The foot of a small walking robot rolls ±25° about a fore-and-aft axis. The bracket joins that joint to the sole, and the same piece should serve both feet: 100 a year. Measure from the axis, midway along the joint.

The ankle's servo holder hangs between the bracket's ends. It reaches 21 mm forward, 20.6 mm back, 15.35 mm down, 48 mm outboard and 22.7 mm inboard. In front is the horn: 25 mm across, face at 23.25 mm, four M2.5 threads on a 14 mm circle. Behind is a 3 x 7 x 3 mm bearing that starts at 22.75 mm; a shoulder screw, its head 5 mm across, is the axle that clamps the inner ring to a post on the holder. This screw and the one in the horn's middle, its head 5.7 mm across, go in from outside when the bracket is on. The servo's plug is in the holder's rear face, 15.5 mm outboard and 5.6 mm above the axis, and must stay within reach.

The sole's seat is 32.5 mm below the axis, in a recess 46.4 x 76.4 mm. M3 screws come up 16 mm to each side and 32.7 mm to front and back, and reach 6 mm in.

One foot carries 28 N; either ankle servo stalls at 2.7 N m.

Height is scarce here: the servo holder swings down over the bracket's base. At 25° its underside comes 27.7 mm below the axis at the bracket's edge. A base 4 mm thick on the sole's seat has its top at 28.5 mm, which leaves 0.8 mm. The bracket is 46 mm wide, to fill the sole's recess.

Two cheeks, 4.5 mm thick and 45.5 mm apart, rise from it for horn and bearing. The rear one is cut down on both sides of the bearing, so the plug is free on whichever foot the bracket goes.

Beyond the cheeks, toe blocks 10 mm high hold heat-set inserts for the sole's screws. The screws are 65.4 mm apart lengthwise but only 32 mm across, so a stalled roll servo loads them most. Its torque comes in by the horn's cheek alone, as the bearing turns freely, and the front two screws take nearly all of it: 2.7 N m / 32 mm = 84 N on one of them. I print the bracket in ABS on its side, so that the layers follow the profile and no seam runs through the corners. Cheeks and toe blocks are hollowed, and the base has a window, to save weight.

The part in CadQuery (millimetres):

```python
"""Foot bracket. Origin on the roll axis. Its base lies sunk in the sole, so that the roll servo can tilt over it."""

import math
import cadquery as cq

HIP_Z = 452
THIGH_L, SHIN_L, ANKLE_L = 222.5, 138, 59.5  # hip to knee, knee to ankle pitch, ankle pitch to ankle roll
THIGH_LEAN, SHIN_LEAN = 7, 14  # degrees from upright; the knees stand forward
ROLL_Z = HIP_Z - THIGH_L * math.cos(math.radians(THIGH_LEAN)) - SHIN_L * math.cos(math.radians(SHIN_LEAN)) - ANKLE_L
FIT = 0.2
M2_5 = (2.7, 5.2)
M2_5_FITTED = (2.55, M2_5[1])  # drilled in a jig: the horn screws' shanks carry the torque when the plastic under their heads has set
INSERT_M3 = (3, 4, 5.7)
INSERT_ROOM = 2  # holes go this much deeper than their inserts
WALL, SKIN, SHELL = 2.4, 1.6, 1.2  # between the base and the cheeks' hollows; outside those hollows; end and top of the hollow toe blocks
WINDOW_R = 3  # the corners of a plain window
HORN_D = 25
HORN_PCD = 14
HORN_GRIP = 2.6
HORN_EYE = 7.4
BEARING_D = 7
BEARING_W = 3
BEARING_LIP = 6.4
IDLER_CHAMFER = 0.3
BEARING_SEAT = BEARING_D - 0.03  # the tightest stock reamer; the axle clamps the inner ring to the post, so the fit only locates the bearing
FORK_IN = 45.5
FORK_OUT = 54.5
FORK_TOP = 21
FORK_BASE = 4.5
FORK_RIM, FORK_HUB, IDLER_HUB = 4, 14.5, 7.5  # the cheeks are hollowed on the inside, between this rim and a hub of this radius; the rear cheek's height above the axis
HORN_SEAT = 0.5  # the horn slides home in a groove of this depth
HORN_FACE = FORK_IN / 2 + HORN_SEAT
BRACKET_NOTCH = (10, -2)  # the rear cheek is cut away beyond these, over the roll servo's plug
BRACKET_W, BRACKET_SHOULDER, BRACKET_TOE, BRACKET_BASE, BRACKET_TOE_Z = 46, 12, 38, 4, 15.3
BRACKET_SCREWS = [(x, y) for x in (-16, 16) for y in (-32.7, 32.7)]
SOLE_SEAT = 5.3
FOOT_WINDOW = ((-17, 17), (-21, 21))  # through bracket, sole and pad, under the roll servo


def span(size, centre=0):
    return centre - size / 2, centre + size / 2


def block(xs, ys, zs):
    """A cuboid between two values on each axis."""
    size = [abs(b - a) for a, b in (xs, ys, zs)]
    return cq.Workplane("XY").box(*size, centered=False).translate((min(xs), min(ys), min(zs)))


def across(y):
    """A workplane across the roll axis, facing -Y."""
    return cq.Workplane("XZ", origin=(0, y, 0))


under = SOLE_SEAT - ROLL_Z
front = (-FORK_OUT / 2, -FORK_IN / 2)
rear = (FORK_IN / 2, FORK_OUT / 2)

# base, toe blocks and cheeks
bracket = (
    block(span(BRACKET_W), span(2 * BRACKET_TOE), (under, BRACKET_TOE_Z - ROLL_Z))
    .cut(block(span(BRACKET_W), span(FORK_IN), (under + BRACKET_BASE, 0)))
    .union(block(span(BRACKET_W), front, (under, BRACKET_SHOULDER)))
    .union(across(-FORK_IN / 2).circle(FORK_TOP).extrude((FORK_OUT - FORK_IN) / 2))
    .union(block(span(BRACKET_W), rear, (under, BRACKET_NOTCH[1])))
    .union(block(span(2 * BRACKET_NOTCH[0]), rear, (under, IDLER_HUB)))
)

# the cheeks are hollowed on the inside, round their hubs
hollow = (
    block(
        span(BRACKET_W - 2 * FORK_RIM),
        span(FORK_OUT - 2 * SKIN),
        (under + BRACKET_BASE + WALL, BRACKET_NOTCH[1] - FORK_RIM),
    )
    .edges("|Y")
    .fillet(2)
    .cut(across(0).circle(FORK_HUB).extrude(FORK_OUT / 2, both=True))
)
bracket = bracket.cut(hollow)

window = block(*FOOT_WINDOW, (under, under + BRACKET_BASE)).edges("|Z").fillet(WINDOW_R)
bracket = bracket.cut(window)

# a groove and four screws for the horn
bracket = (
    bracket.cut(block(span(HORN_D + 2 * FIT), (-HORN_FACE, -FORK_IN / 2), (0, FORK_TOP)))
    .copyWorkplane(across(-FORK_IN / 2))
    .circle(HORN_D / 2 + FIT)
    .cutBlind(HORN_SEAT)
    .copyWorkplane(across(-FORK_IN / 2))
    .circle(HORN_EYE / 2)
    .cutBlind(FORK_BASE)
    .copyWorkplane(across(-HORN_FACE))
    .polarArray(HORN_PCD / 2, 45, 360, 4)
    .circle(M2_5_FITTED[0] / 2)
    .cutBlind(HORN_GRIP)
    .copyWorkplane(across(-HORN_FACE - HORN_GRIP))
    .polarArray(HORN_PCD / 2, 45, 360, 4)
    .circle(M2_5_FITTED[1] / 2)
    .cutBlind(HORN_GRIP)
)

# the idler's bearing opposite
lead_in = cq.Solid.makeCone(
    BEARING_SEAT / 2 + IDLER_CHAMFER,
    BEARING_SEAT / 2,
    IDLER_CHAMFER,
    pnt=cq.Vector(0, FORK_IN / 2, 0),
    dir=cq.Vector(0, 1, 0),
)
bracket = (
    bracket.copyWorkplane(across(FORK_IN / 2))
    .circle(BEARING_SEAT / 2)
    .cutBlind(-BEARING_W)
    .copyWorkplane(across(FORK_IN / 2))
    .circle(BEARING_LIP / 2)
    .cutBlind(-FORK_BASE)
    .cut(cq.Workplane(obj=lead_in))
)

# hollow toe blocks, with inserts beside the hollows
for way in (-1, 1):
    toe = block(
        span(2 * (BRACKET_SCREWS[-1][0] - INSERT_M3[1])),
        (way * FORK_OUT / 2, way * (BRACKET_TOE - SHELL)),
        (under, BRACKET_TOE_Z - ROLL_Z - SHELL),
    )
    bracket = bracket.cut(toe.edges("|Z").fillet(2))

inserts = (
    cq.Workplane("XY", origin=(0, 0, under))
    .pushPoints(BRACKET_SCREWS)
    .circle(INSERT_M3[1] / 2)
    .extrude(INSERT_M3[2] + INSERT_ROOM)
)

result = bracket.cut(inserts)
```
